All cables of a robot arm enter through one box at the back of its base. We need the plate that closes the box and carries the sockets, 300 a year.

The datum is the middle of the box's lower edge. The box is 300 wide and 160 high, open from x −130 to 130 and from 18 to 140 high. Six M6 threads stand at x −120, 0 and 120, 10 and 150 high. A rubber gasket lies between.

It carries a power socket (cutout 112 × 35, four M4 screws at 130 × 32, flange 140 × 44), an M20 × 1.5 and an M16 × 1.5 round socket, and two M6 earth studs. Behind it stands a circuit board of 116 × 96 on four M3 standoffs at 106 × 86. Cable screens are earthed through the plate. Dust must stay out.

Since the cable screens end on this plate, it has to be bare, conducting metal. I choose 5052 aluminium, which needs no paint against rust.

It is 5 mm thick so that it can hold threads itself: five turns for the M6 studs, more for M4 and M3. Sockets and standoffs then need no nuts in a crowded box. The outline and openings are laser-cut, and the holes are drilled and tapped in a jig.

The plate is 280 × 158, which covers the gasket's rim and stays 1 mm above the surface the base stands on.

The power socket sits low on the left, at x −62, with both round sockets above it. The right half is left to the board, centred at x 63. Between the power socket's rear frame, about 110 mm wide, and the board about 12 mm stay free. The earth studs stand high near the middle, within short reach of both.

The model, in OpenSCAD:

```openscad
// Connector plate.

$fn = 96;

CLEARANCE = 6.6;  // M6
BOX_W = 300;
BOX_H = 160;
BOX_SCREWS = [for (u = [-120, 0, 120], v = [10, 150]) [u, v]];
POWER_SOCKET = [-62, 52];
DATA_SOCKET = [-60, 112];
TOOL_SOCKET = [-104, 112];
EARTH_STUDS = [[-12, 122], [-32, 122]];
POWER_CUTOUT = [112, 35];  // EN 175301-801 size 24
POWER_SCREWS = [for (u = [-65, 65], v = [-16, 16]) [u, v]];
PANEL_T = 5;
DATA_THREAD = 20;
TOOL_THREAD = 16;
BOARD_AT = [63, 78];
BOARD_W = 116;
BOARD_H = 96;
BOARD_HOLES = [for (u = [-1, 1], v = [-1, 1]) [u * (BOARD_W / 2 - 5), v * (BOARD_H / 2 - 5)]];
BOARD_SPOTS = [for (p = BOARD_HOLES) BOARD_AT + p];
POWER_SPOTS = [for (p = POWER_SCREWS) POWER_SOCKET + p];

module rounded_rectangle(size, r) {
    offset(r = r)
        square([size[0] - 2 * r, size[1] - 2 * r], center = true);
}

module holes(d, places) {
    for (p = places)
        translate(p)
            circle(d = d);
}

module plate() {
    linear_extrude(height = PANEL_T)
        difference() {
            translate([0, BOX_H / 2])
                rounded_rectangle([BOX_W - 20, BOX_H - 2], 8);
            translate(POWER_SOCKET)
                rounded_rectangle(POWER_CUTOUT, 3);
            holes(CLEARANCE, BOX_SCREWS);
            holes(4, POWER_SPOTS);
            holes(3, BOARD_SPOTS);
            holes(DATA_THREAD, [DATA_SOCKET]);
            holes(TOOL_THREAD, [TOOL_SOCKET]);
            holes(6, EARTH_STUDS);
        }
}

plate();
```
